Please design the small piston that pressurises the oil in a hydraulic tool chuck. It slides 5 mm in a honed 8 mm cylinder and works against 1,100 bar, so 5.5 kN passes through it. The push comes from the flat end of an M5 set screw that rotates as it advances. The piston should not be forced to rotate with it.

Take the set screw's released face as zero. The straight cylinder runs from 4 to 15.8, and the stroke has to fit inside that as well.

A polyurethane ring seals the oil side: bore 5, length 2.4, free outside diameter 8.7, inner edges rounded 0.5. The piston carries it and must pull it back when the oil returns. The ring must not be squeezed past the piston. Mineral oil wets the front; the back is dry. 3,000 a year.

A soft ring at 1,100 bar creeps into any gap behind it, so the piston fits closely: 7.97 in an 8 bore, or 0.015 a side. That fit calls for grinding. 100Cr6, turned and then hardened, grinds well and resists wear.

The body is 6 long including its pad. Released, about 2 of it is already in the cylinder; at full stroke all of its guiding length is.

On the back, a pad 4 across stands 0.4 proud. It keeps the turning set screw near the axis, where friction has little leverage to twist the piston. The set screw's own flat is 3.5 across, so the contact stress is 5,500 / 9.6 = 570 MPa, well within hardened steel.

In front, a 5 mm stem leaves a gland 3 long for the 2.4 ring. A 6.4 button, 1 thick, holds it on the return, and the ring stretches over it. Fillets of 0.5 match the ring's edges. The whole is 10 long, so full stroke ends at 15, short of the cylinder's end.

The model, in FreeCAD:

```python
"""Piston, released: z = 0 is the set screw's face, and the oil side points to -z, so the brief's 4 to 15.8 is z = -4 to -15.8."""

import FreeCAD as App
import Part
from FreeCAD import Vector

BREAK = 0.3
CYLINDER_D = 8
PISTON_D, PISTON_L, PAD_D, PAD_H = CYLINDER_D - 0.03, 6, 4, 0.4
STEM_D, STEM_FILLET, GLAND_L, BUTTON_D, BUTTON_L = 5, 0.5, 3, 6.4, 1


def half_section(*points):
    """A polygon of (diameter, z) corners."""
    corners = [Vector(d / 2, 0, z) for d, z in points]
    return Part.Face(Part.makePolygon(corners + corners[:1]))


stem_end = -PISTON_L - GLAND_L
button_end = stem_end - BUTTON_L
outline = half_section(
    (0, 0), (0, button_end),
    (BUTTON_D - 2 * BREAK, button_end), (BUTTON_D, button_end + BREAK),
    (BUTTON_D, stem_end), (STEM_D, stem_end),
    (STEM_D, -PISTON_L), (PISTON_D, -PISTON_L),
    (PISTON_D, -PAD_H - BREAK), (PISTON_D - 2 * BREAK, -PAD_H),
    (PAD_D, -PAD_H), (PAD_D, 0))
piston = outline.revolve(Vector(0, 0, 0), Vector(0, 0, 1), 360)

# Both ends of the stem
stem_edges = [e for e in piston.Edges
              if isinstance(e.Curve, Part.Circle) and abs(e.Curve.Radius - STEM_D / 2) < 1e-6]
piston = piston.makeFillet(STEM_FILLET, stem_edges)

result = piston
Part.show(result)
```
